Requirements for a small roller, two a year, in the lifting guide of a hobby-servo robot arm. The lift servo has almost no torque to spare, so friction counts more than life.

- It turns on a fixed metal sleeve, 5 mm outside and 21.65 mm long, held between the guide's flank and a washer of 12 mm.
- The slide is an aluminium angle. Its broad face runs past the sleeve's axis at a distance of 3.7 mm; leave 0.2 mm of play.
- The slide's back stands 20.45 mm from the guide's flank and must be kept from drifting toward the washer; leave 0.2 mm there too.
- Side load about 5 N.
- No oil or grease: pupils handle the arm.
- The roller must never be pinched between flank and washer.

Low friction without grease points to PTFE. It is soft, but 5 N on a roller this size hardly loads it. It turns easily from bar.

The barrel is 7 mm in diameter: 3.7 mm less 0.2 mm of play is a radius of 3.5 mm. The 5.1 mm bore gives 0.1 mm of clearance on the sleeve and leaves a wall of 0.95 mm.

A flange at the washer's end holds the slide's back. From the slide's back to the washer there are 21.65 - 20.45 = 1.2 mm. A flange 1 mm thick leaves the 0.2 mm asked for. At 12 mm across it reaches 2.3 mm over the slide's edge and has the washer behind its whole width.

Overall the roller is 21.3 mm long, 0.35 mm shorter than the sleeve, so the tightened bolt clamps the sleeve and never the roller.

The model, in build123d:

```python
"""Guide roller. The slide runs on the barrel, and its back on the flange.

z = 0 is the washer's end; the guide's flank lies toward +z.
SLIDE_BACK counts from a plane 10 mm (MIDDLE) off the flank.
"""

from build123d import *

WIDE = 20
MIDDLE = WIDE / 2
GUIDE_PLAY = 0.2
LINER_T = 0.25
SLIDE_BACK = MIDDLE + LINER_T + GUIDE_PLAY
ROLLER_BORE, ROLLER_D, ROLLER_FLANGE, ROLLER_FLOAT = 5.1, 7, (12, 1), 0.35
SLEEVE_L = MIDDLE + SLIDE_BACK + GUIDE_PLAY + ROLLER_FLANGE[1]
ROLLER_L = SLEEVE_L - ROLLER_FLOAT
ON_FLOOR = (Align.CENTER, Align.CENTER, Align.MIN)

with BuildPart() as roller:
    Cylinder(ROLLER_FLANGE[0] / 2, ROLLER_FLANGE[1], align=ON_FLOOR)
    Cylinder(ROLLER_D / 2, ROLLER_L, align=ON_FLOOR)
    Hole(ROLLER_BORE / 2)

result = roller.part
```
